Take up the backlash between a slew pinion and its ring, up to 700 N m at the ring. The ring has 150 teeth of module 6, the pinion 23, at 519 mm centres.

Your part turns on the pinion's hub, 63.94 mm across and 16 mm long, between the pinion's face and an end washer 116 mm across. With a pinion tooth at 0°, four 10 mm pins stand 15 mm out of that face, 46.4 mm from the axis, at 33.8°, 123.8°, 213.8° and 303.8°. Against each pin presses a die spring, 15 mm across, fitted 20 mm long with 590 N. The springs' lines of force pass 45.5 mm from the axis.

A 6 mm hole in the pinion's face, 45 mm out at 180°, takes a drift for assembly, which passes through an 8 mm hole in the washer. The mesh is greased and runs slowly. We build 60 a year.

A second gear beside the pinion, pushed round by the springs, can bear on the ring's other flanks. It needs the pinion's own teeth: 23 of module 6. The springs give 4 x 590 N x 45.5 mm = 107 N m, and 107 x 150/23 = 700 N m at the ring.

The blank is turned from 16MnCr5, its windows are milled, and the teeth are hobbed and case hardened against wear. At 15.9 mm it is 0.1 mm thinner than the hub is long, so the washer can't clamp it. Hardening can warp the bore by as much as its 0.06 mm of play, so the bore and both faces are ground to size afterwards. The 64 mm bore then turns freely on the hub.

Each spring and its pin share a window of 16 x 32 mm. Spring and pin fill 30 mm, which leaves 2 mm for the gear to turn. Holes of 5 mm clear the corners, so that the spring seats flat. At least 5 mm of steel stays under the tooth roots. A 6 mm hole matches the pinion's, and a drift through both lines up the teeth for meshing.

The part in CadQuery (millimetres):

```python
"""Scissor gear."""

import math
import cadquery as cq


def polar(r, angle, x=0, y=0):
    return x + r * math.cos(math.radians(angle)), y + r * math.sin(math.radians(angle))


def row(first, pitch, count):
    return [first + k * pitch for k in range(count)]


MODULE, TEETH = 6, 23
WIDTH, BORE = 16 - 0.1, 64
BACKLASH, HOB_TIP = 0.04, 0.2  # off each tooth, and the hob's corner radius, in modules
SCISSOR_SEATS = row(45, 90, 4)
SEAT_RADIUS = 45.5
SCISSOR_WINDOW = (16, 32)
SCISSOR_LOCK = [(-45, 0)]  # a 6 mm drift through these holes lines the teeth up while the pinion is meshed


def involute(module, teeth, backlash):
    """One flank at 20 degrees, as (radius, half the tooth's angle): the fillet that the hob's corner leaves, then the involute."""
    pitch_r, pressure, depth, corner = module * teeth / 2, math.radians(20), 1.25 * module, HOB_TIP * module
    thick, sweep, flank = math.pi * module / 4 - backlash / 2, math.pi / 2 - pressure, []
    for a in row(0, sweep / 5, 6):
        across = thick + depth * math.tan(pressure) + corner * (math.tan(sweep / 2) - math.sin(a))
        down = depth - corner * (1 - math.cos(a))
        run = down * math.tan(a)
        flank.append((math.hypot(pitch_r - down, run), (across + run) / pitch_r - math.atan(run / (pitch_r - down))))
    start = flank.pop()[0]
    for r in row(start, (pitch_r + module - start) / 4, 5):
        roll = math.acos(pitch_r * math.cos(pressure) / r)
        flank.append((r, thick / pitch_r + math.tan(pressure) - pressure - math.tan(roll) + roll))
    return [(r, math.degrees(half)) for r, half in flank]


def gear_outline(module, teeth):
    """A spur gear's outline with a tooth on x."""
    flank, step = involute(module, teeth, BACKLASH * module), 360 / teeth
    (root_r, root_half), (tip_r, tip_half) = flank[0], flank[-1]
    outline = cq.Workplane("XY").moveTo(*polar(root_r, -root_half))
    for angle in row(0, step, teeth):
        rising = [polar(r, angle - half) for r, half in flank]
        falling = [polar(r, angle + half) for r, half in reversed(flank)]
        outline = (
            outline.spline(rising[1:], includeCurrent=True)
            .threePointArc(polar(tip_r, angle), polar(tip_r, angle + tip_half))
            .spline(falling[1:], includeCurrent=True)
            .threePointArc(polar(root_r, angle + step / 2), polar(root_r, angle + step - root_half))
        )
    return outline.close()


def scissor_corners(inset=0):
    x, y = (side / 2 - inset for side in SCISSOR_WINDOW)
    return [
        polar(v, seat + 90, *polar(SEAT_RADIUS + u, seat))
        for seat in SCISSOR_SEATS
        for u, v in [(-x, -y), (x, -y), (x, y), (-x, y)]
    ]


result = (
    gear_outline(MODULE, TEETH)
    .extrude(WIDTH)
    .faces(">Z")
    .workplane(origin=(0, 0, 0))
    .hole(BORE)
    .polarArray(SEAT_RADIUS, SCISSOR_SEATS[0], 360, len(SCISSOR_SEATS))
    .rect(*SCISSOR_WINDOW)
    .cutThruAll()
    .pushPoints(scissor_corners(1.5))
    .hole(5)
    .pushPoints(SCISSOR_LOCK)
    .hole(6)
)
```
